- Job: the rotor shaft of a motor that drives a vertical ball screw directly, and also carries the brake and the angle sensor.
- Datum: the underside of the thrust bearings; plus is toward the screw.
- Thrust bearings: two, 15 mm bore, from 0 to 18 mm, held by an M15 x 1 lock nut 5 mm thick
- Coupling: 12 mm bore, from 28 to 58 mm; the screw fills its upper half. A 4 mm cross pin at 35.5 mm backs the clamp
- Rotor: 33 mm bore, from -40 to -18 mm, bonded
- Rear bearing: 12 mm bore, from -53 to -45 mm
- Brake hub: 10 mm bore, from -70.5 to -59.5 mm, on a 3 x 3 x 10 mm key
- Resolver rotor: 8 mm bore, from -87 to -80 mm, clamped from the end
- Loads: 1.9 N m and 432 N thrust at peak, 1.3 N m from the brake, 5,520 rpm
- Quantity: 600 a year

Everything on this shaft must run true at 5,520 rpm, so the bearing journals are ground in one set-up after turning. C45 is strong enough unhardened: 1.9 N m puts 16 × 1,900 / (π × 12³) = 5.6 MPa into the plain 12 mm end, and even four times that at the pin hole is only 22 MPa.

The diameters fall away from a 36 mm collar, so each piece slides on from its own end. The rotor comes from the tail and stops at the collar. A 19 mm step backs the bearing pair from below and takes upward thrust, and a 16 mm step locates the rear bearing. The load pushes the shaft down, so its weight rests on the lock nut, which is set with threadlocker.

A 13.4 mm relief lets the M15 x 1 thread run out under the lock nut, which can then clamp the bearings fully. Both ends of the thread have a chamfer of 0.7 mm at 45 degrees, which is deeper than the thread's 0.61 mm. With a sharp corner at the upper end, at 25 mm, the nut would start badly and the bearings could catch. The coupling end stops at 43 mm, half way into the coupling. At the tail the shaft ends 0.5 mm inside the resolver rotor, so that a washer and an M4 screw clamp the rotor and not the shaft.

The model, in build123d:

```python
"""Lift shaft."""

from collections import namedtuple
from build123d import *

SLIP = 0.03
TIGHT = 0.01
LEAD_IN = 0.5
RAMP, LOW_LEAD_IN = (0.5, 1.4), (0.3, 0.3)  # deep, long: 20 degrees for bearings and seals, and a chamfer for a low step
BRAKE_KEY = (3, 10, 1.8)
Frameless = namedtuple("Frameless", "od stack turns gap_d bore")
SET_200W = Frameless(60, 18, 4.5, 43, 33)
Bearing = namedtuple("Bearing", "bore od width")  # ISO 15
FRONT_BEARING = Bearing(15, 32, 9)
REAR_BEARING = Bearing(12, 28, 8)
LIFT_COLLAR_T = 10  # height of the housing's collar, on which the motor stands; it does not change this shaft
STACK_Z = -20
RESOLVER_T = 7
RESOLVER_BORE = 8
BRAKE_L = 14.5
BRAKE_BORE = 10


class Motor(namedtuple("Motor", "set body_d flange_d pcd reach brake_room collar_t")):
    """reach: from the flange's face, at z = 0, to a gear's; 0 here, as this motor has no gear."""

    stack_z = property(lambda m: STACK_Z - m.set.stack)
    bearing_z = property(lambda m: m.stack_z - 7 - REAR_BEARING.width)
    pocket_z = property(lambda m: m.bearing_z - (6 if m.brake_room else 3))
    resolver_z = property(lambda m: m.pocket_z - m.brake_room - 2 - RESOLVER_T)
    shaft_z = property(lambda m: m.resolver_z + 0.5)
    tail_z = property(lambda m: m.resolver_z - 6)


LIFT_MOTOR = Motor(SET_200W, 66, 84, 76, 0, BRAKE_L + 4.5, LIFT_COLLAR_T)
LIFT_NUT_Z, LOCK_NUT_T = 2 * FRONT_BEARING.width, 5
LIFT_THREAD_END = LIFT_NUT_Z + LOCK_NUT_T + 2
RELIEF = (13.4, LIFT_NUT_Z - 1.5, LIFT_NUT_Z + 0.5)  # behind the M15 x 1 thread: diameter, from, to
BRAKE_KEY_Z = LIFT_MOTOR.pocket_z - 6
COUPLING_L = 30
COUPLING_BORE = 12
COUPLING_Z = 28
CROSS_PIN, CROSS_PIN_ZS = (4, 24, 0.8), (COUPLING_L / 4, 3 * COUPLING_L / 4)  # ISO 8752: diameter, length, wall
C_MOUNT = 25.4
UP, DOWN, AHEAD = (0, 0, 1), (0, 0, -1), (1, 0, 0)
RIGHT = (0, -1, 0)
HANG = (Align.CENTER, Align.CENTER, Align.MAX)
PITCH = {3: 0.5, 4: 0.7, 5: 0.8, 6: 1, 8: 1.25, 12: 1, 15: 1, 17: 1, 25: 1.5, 26: 1, C_MOUNT: C_MOUNT / 32}
Holes = namedtuple("Holes", "kind d depth along points")


def cross_holes(d, zs):
    """For the coupling's pins, across a round of that diameter."""
    return Holes("through", CROSS_PIN[0], d, RIGHT, [(0, d / 2, z) for z in zs])


END_THREAD = Holes("tapped", 4, 11, DOWN, [])
LIFT_PIN_HOLE = cross_holes(COUPLING_BORE, [COUPLING_Z + CROSS_PIN_ZS[0]])


def aim(point, along, back=0.0):
    """The place of a screw or drill whose -z points along the hole, so far back from its mouth."""
    return Plane(Vector(point) - Vector(along) * back, z_dir=-Vector(along)).location


def drilled_depth(holes):
    """A blind thread or reamed hole is drilled on past its end."""
    return holes.depth + {"tapped": 3 * PITCH.get(holes.d, 0), "reamed": 1.5}.get(holes.kind, 0)


def drilled_size(holes):
    reaming = (0.1 if holes.d < 5 else 0.2) * (holes.kind == "reamed")
    return round(holes.d - (PITCH[holes.d] if "tapped" in holes.kind else reaming), 1)


def drillings(*rows):
    """What these rows of holes take out of a piece."""
    cuts = []
    for holes in rows:
        with BuildPart() as cut:
            Cylinder(holes.d / 2, holes.depth, align=HANG)
            if holes.kind in ("tapped", "reamed"):
                Cylinder(drilled_size(holes) / 2, drilled_depth(holes), align=HANG)
            if holes.kind in ("seat", "opening"):
                Cone(holes.d / 2, holes.d / 2 + LEAD_IN, LEAD_IN, align=HANG)
        cuts += [aim(point, holes.along) * cut.part for point in holes.points]
    return cuts


def stepped(start, steps, outward):
    """A turned contour as radius, z. Corners that stand out get a lead-in.

    steps: (diameter, z where it ends); a third entry is that step's chamfer, or its ramp, which even a low step gets.
    """
    points = []
    for k, (d, end, *own) in enumerate(steps):
        for z, other, way in ((start, k - 1, 1), (end, k + 1, -1)):
            proud = outward * (d - steps[other][0]) / 2 if 0 <= other < len(steps) else d
            lead_in = own[0] if own else LEAD_IN
            deep, long, least = (*lead_in, lead_in[0]) if isinstance(lead_in, tuple) else (lead_in, lead_in, 1.8)
            points += [(d / 2 - outward * deep, z), (d / 2, z + way * long)][::way] if deep and proud > least else [(d / 2, z)]
        start = end
    return points


def turned(start, outside, inside=None):
    """The half section of a round piece, from its outer and inner steps; both rise along z from start."""
    with BuildSketch(Plane.XZ) as half:
        Polygon(*stepped(start, outside, 1), *stepped(start, inside or [(0, outside[-1][1])], -1)[::-1], align=None)
    return half.sketch


def shaft_tail(motor):
    """A motor shaft's steps from the resolver to the rotor's shoulder."""
    brake = [(BRAKE_BORE - SLIP, motor.pocket_z, LOW_LEAD_IN)] if motor.brake_room else []
    return [
        (RESOLVER_BORE - SLIP, motor.resolver_z + RESOLVER_T),
        *brake,
        (REAR_BEARING.bore + TIGHT, motor.bearing_z + REAR_BEARING.width, RAMP),
        (16, motor.stack_z - 3),
        (motor.set.bore - SLIP, STACK_Z + 2),
        (motor.set.bore + 3, STACK_Z + 4),
    ]


def lift_shaft_profile():
    front = [
        (19, 0), (FRONT_BEARING.bore + TIGHT, RELIEF[1], LOW_LEAD_IN), (RELIEF[0], RELIEF[2]),
        (FRONT_BEARING.bore, LIFT_THREAD_END, (0.7, 0.7)),  # chamfers deeper than the thread, at both its ends
        (COUPLING_BORE, COUPLING_Z + COUPLING_L / 2)
    ]
    return turned(LIFT_MOTOR.shaft_z, shaft_tail(LIFT_MOTOR) + front)


def key_plane(key, shaft_d, z):
    """The floor of a keyway on a shaft's +x side."""
    return Plane((shaft_d / 2 - key[2], 0, z), x_dir=UP, z_dir=AHEAD)


def tail_thread(motor):
    return END_THREAD._replace(along=UP, points=[(0, 0, motor.shaft_z)])


with BuildPart() as shaft:
    revolve(lift_shaft_profile(), Axis.Z)
    with BuildSketch(key_plane(BRAKE_KEY, BRAKE_BORE, BRAKE_KEY_Z)):
        SlotOverall(BRAKE_KEY[1], BRAKE_KEY[0])
    extrude(amount=BRAKE_KEY[0], mode=Mode.SUBTRACT)
    add(drillings(tail_thread(LIFT_MOTOR), LIFT_PIN_HOLE), mode=Mode.SUBTRACT)

result = shaft.part
```
